Design the fixed blade of a hand shear that cuts 1.5 mm mild steel over a straight edge 1,000 mm long. It lies on a flat steel ledge with eight M8 threads, 127 mm apart, centred on the length and 20 mm in front of the edge. A moving blade passes close behind the edge, and the gap is set by shifting this blade up to 1 mm either way on its screws. The sheet slides across the top, so nothing may stand above it. The cut presses down with up to 1,900 N and sideways with 380 N. Users regrind the blade themselves. Yearly need: 1,000.

A long-lived edge that can be reground calls for D2 tool steel, hardened to about 58 HRC. The blade is a bar 35 × 12 × 1,000 mm, drilled and milled while soft, then hardened and ground.

The rear face falls away at 85°, about 1 mm over the thickness, so only the edge itself meets the passing blade.

The screw holes are 10 mm for M8, which gives the 1 mm of shift each way. Each sits in a well 22 mm across and 6.5 mm deep. A 1.6 mm washer and a 4.4 mm button head stack to 6.0 mm, so the head stays 0.5 mm under the sheet. The well is wide enough for the 16 mm washer to move with the setting, and leaves 5.5 mm of steel under it. A 1 mm radius rounds the bottom of each well, because a sharp inside corner could crack in hardening.

The part in CadQuery (millimetres):

```python
"""Lower blade. Its rear face falls away under the edge."""

from math import radians, tan
import cadquery as cq

LOWER_L, LOWER_W, LOWER_T = 1000, 35, 12
LOWER_WEDGE = 85
WELL_D = 22
WELL_DEPTH, WELL_R, SET_HOLE = 6.5, 1, 10  # the blade shifts 1 each way on its M8 screws, to set the gap
BLADE_SCREWS, LOWER_PITCH, LOWER_SCREW_Y = 8, 127, -20
LOWER_XS = [LOWER_L / 2 + LOWER_PITCH * (i - (BLADE_SCREWS - 1) / 2) for i in range(BLADE_SCREWS)]

blade = (
    cq.Workplane("YZ")
    .polyline([(-LOWER_W, 0), (-LOWER_T / tan(radians(LOWER_WEDGE)), 0), (0, LOWER_T), (-LOWER_W, LOWER_T)])
    .close()
    .extrude(LOWER_L)
    .faces(">Z")
    .workplane(origin=(0, 0, LOWER_T))
    .pushPoints([(x, LOWER_SCREW_Y) for x in LOWER_XS])
    .cboreHole(SET_HOLE, WELL_D, WELL_DEPTH)
)

# the floor edges of the wells
blade = (
    blade.edges("%CIRCLE")
    .filter(lambda e: abs(e.radius() - WELL_D / 2) < 0.01 and e.Center().z < LOWER_T - WELL_DEPTH / 2)
    .fillet(WELL_R)
)

result = blade
```
